The sheet-metal console of a printing machine is held at each end by two M6 x 12 screws, put in from inside a leg so that none show, and this piece inside the console receives them. The screws are 110 mm apart, the lower one 34 mm above the console's underside; they pass the leg's 3 mm wall and a 1.9 mm sheet, against which this piece lies, and the console's 1.52 mm end sheet stands 23.9 mm outboard of their axis. Reckon with a hand leaning on the console's front edge with 300 N, 102 mm out, which is 30.6 N m, or 30.6 / 0.144 / 2 = 106 N on each upper screw; a loose nut inside would be awkward to hold once the console is in place, and 400 pieces are needed a year.

The console's own sheet is 1.52 mm thick and would give an M6 screw one and a half turns. Loose nuts would be awkward to hold inside, so I weld a tapped strap to each end sheet.

It is laser cut from 4.76 mm mild steel, which gives nearly five turns at a pitch of 1 mm. The screws reach 12 - 3 - 1.9 = 7.1 mm in, so they fill the thread. Strength doesn't decide the thickness: 106 N on a lever of 23.9 mm is 2.5 N m, and on a section 140 mm long that makes about 5 N/mm².

The strap is 47.8 mm wide, with its holes on the centre line. One edge therefore meets the end sheet for welding, and the same part serves left and right. The length of 140 mm leaves 15 mm beyond each hole. The threads are masked when the welded console is powder coated.

The part in FreeCAD (millimetres):

```python
"""Console strap. z = 0 is the console's top, 186 mm above its underside; the face at y = 0 lies against the 1.9 mm sheet."""

import FreeCAD as App
import Part
from FreeCAD import Vector

Y = Vector(0, 1, 0)
INCH = 25.4
SHEET = 1.52
PLATE_5 = 4.76
TUBE = 2 * INCH
CONSOLE_TOP = 712
CONSOLE_SCREW_ZS = (560, 670)


def make_console_strap():
    width = TUBE - 2 * SHEET
    bottom = CONSOLE_SCREW_ZS[0] - 15 - CONSOLE_TOP
    top = CONSOLE_SCREW_ZS[1] + 15 - CONSOLE_TOP
    strap = Part.makeBox(width, PLATE_5, top - bottom, Vector(-width / 2, -PLATE_5, bottom))
    holes = [Part.makeCylinder(6 / 2, PLATE_5, Vector(0, 0, z - CONSOLE_TOP), -Y) for z in CONSOLE_SCREW_ZS]
    return strap.cut(holes)


result = make_console_strap()
Part.show(result)
```
